A 12 mm shaft turns in an open trench across the top of a robot, and between two hoods it lies bare. This part keeps fingers and dirt off it. Heights are from the robot's top plate, distances from the shaft's axis. The shaft's top is 7 mm high, the trench is 22.4 mm wide, and a cart's keel passes over at 17 mm.

The hoods' facing walls are 165 mm apart and 2 mm thick, each with an opening 29 mm wide and 11 mm high, centred on the shaft; for 17.5 mm in front of it they end 4 mm above the plate. A contact block begins 17 mm behind the axis; in front there is free plate. Nothing may rub on shaft or keel. Indoor use, 1,000 a year.

Only 10 mm lies between the shaft's top and the keel, and neither may be touched. A roof of 1 mm sheet with its top at 10 mm leaves 2 mm over the shaft and 7 mm under the keel.

The section is a channel 27 mm wide, which spans the trench and passes the hoods' openings with 1 mm at each side. At 171 mm long it goes through both walls and ends 1 mm inside, so no gap opens at the ends.

The contact block leaves 3.5 mm behind the channel, too little for a screwed flange. The only foot is therefore in front, 14 mm wide with two holes for M4 screws, and its ends pass under the walls. The rear edge hangs free, 0.5 mm above the plate, so it cannot hold the foot off its seat.

I choose stainless 304, laser-cut and folded three times. It needs no coating, and brushing takes the sharpness off its edges.

The model, in FreeCAD:

```python
"""Trench cover. It roofs the cross shaft from hood to hood, 7 under the keel.

Drawn in the robot's place: z = 0 is the floor and the plate's top is at z = 313; the shaft's axis is at y = 82, and the front is toward -y.
"""

import math

import FreeCAD as App
import Part
from FreeCAD import Vector

DOWN = Vector(0, 0, -1)
CLEARANCE = {3: 3.4, 4: 4.5, 5: 5.5, 6: 6.6, 8: 9, 10: 11, 12: 13.5}
HEIGHT = 300
MODULE_T = 10
MODULE_LID_T = 3
MODULE_Z = HEIGHT + MODULE_T + MODULE_LID_T
SHAFT_Y = 82
LEFT_HOOD, RIGHT_HOOD = (60, 213, 209), (-209, -109, 113)  # inside: both sides and the back
TRENCH_COVER_T, TRENCH_COVER_H, TRENCH_COVER_W, TRENCH_COVER_FOOT = 1, 10, 27, 14


def outline(corners):
    """A closed face of corners: a single point, or the three points of an arc."""
    edges = []
    for a, b in zip(corners, [*corners[1:], corners[0]]):
        if len(a) == 3:
            edges.append(Part.Arc(*a).toShape())
        edges.append(Part.LineSegment(a[-1], b[0]).toShape())
    return Part.Face(Part.Wire(edges))


def bend(hinge, radius, start, end):
    """Three points of an arc about the hinge, its angles in degrees from +y toward +z."""
    angles = [math.radians(a) for a in (start, (start + end) / 2, end)]
    return [hinge + Vector(0, radius * math.cos(a), radius * math.sin(a)) for a in angles]


TRENCH_COVER_SCREWS = [Vector(x, SHAFT_Y - TRENCH_COVER_W / 2 - 9, MODULE_Z + TRENCH_COVER_T) for x in (-72, 32)]

t, front, top = TRENCH_COVER_T, SHAFT_Y - TRENCH_COVER_W / 2, MODULE_Z + TRENCH_COVER_H
x = (RIGHT_HOOD[1] - 1, LEFT_HOOD[0] + 1)
length = x[1] - x[0]

# the bends, one thickness in radius inside
foot_hinge = Vector(x[0], front - t, MODULE_Z + 2 * t)
front_hinge = Vector(x[0], front + 2 * t, top - 2 * t)
back_hinge = Vector(x[0], front + TRENCH_COVER_W - 2 * t, top - 2 * t)
foot_y = front - t - TRENCH_COVER_FOOT
back_y = front + TRENCH_COVER_W

profile = outline([
    [Vector(x[0], foot_y, MODULE_Z)],
    bend(foot_hinge, 2 * t, -90, 0),
    bend(front_hinge, t, 180, 90),
    bend(back_hinge, t, 90, 0),
    [Vector(x[0], back_y - t, MODULE_Z + 0.5)],
    [Vector(x[0], back_y, MODULE_Z + 0.5)],
    bend(back_hinge, 2 * t, 0, 90),
    bend(front_hinge, 2 * t, 90, 180),
    bend(foot_hinge, t, 0, -90),
    [Vector(x[0], foot_y, MODULE_Z + t)],
])
cover = profile.extrude(Vector(length, 0, 0))
for place in TRENCH_COVER_SCREWS:
    cover = cover.cut(Part.makeCylinder(CLEARANCE[4] / 2, t, place, DOWN))

result = cover
Part.show(result)
```
